Job: close the top of a steel column and carry a track beam on it, in a way that lets the beam be lifted off again.

Take the column's axis as datum, x along the beam.
- Below: square hollow column, 350 mm outside, S235, open at the top.
- Above: the beam's flat seat, 500 mm in x by 400 mm in y, with M20 threads at x ±215 and y −140, 0 and 140. Bolts come from below and need wrench room beside the column.

A robot overhangs the beam to one side. At worst one column takes 25 kN down and 8.1 kN m about x. Indoors, coolant mist. Four per track, 160 a year.

A plate welded to the column and bolted to the beam's seat gives a joint that comes apart. S235 welds to the column without special care. It is plasma-cut, drilled in a jig, and painted after welding.

The outline follows the seat, 500 × 400 mm. That leaves 75 mm beyond the column in x for the bolts and 25 mm in y for the weld. Each bolt's axis stands 40 mm from the column's face; an M20 head needs 17 mm of that.

If the outer rows alone hold the moment, each bolt pulls 8.1/0.28/2 = 14.5 kN. On a 40 mm lever, spread over about 100 mm of plate, 25 mm of thickness gives 56 MPa. The six holes are 22 mm, for play when the beam is lowered. There is also a 12.5 mm hole in the centre.

CAD program (FreeCAD, mm):

```python
"""Head plate."""

import FreeCAD as App
import Part
from FreeCAD import Vector

HEAD = (500, 400, 25)
HEAD_BOLTS = [(x, y) for x in (-215, 215) for y in (-140, 0, 140)]
CLEAR = {3: 3.4, 6: 6.6, 8: 9, 10: 11, 12: 13.5, 14: 16, 16: 17.5, 20: 22}

wide, high, thick = HEAD
drilled = [(CLEAR[20], HEAD_BOLTS), (12.5, [(0, 0)])]
r = 10

plate = Part.makeBox(wide, high, thick, Vector(-wide / 2, -high / 2, 0))
upright = [e for e in plate.Edges if e.BoundBox.ZLength > thick / 2]
plate = plate.makeFillet(r, upright)

holes = [Part.makeCylinder(d / 2, thick, Vector(x, y, 0)) for d, at in drilled for x, y in at]
plate = plate.cut(holes)

result = plate
Part.show(result)
```
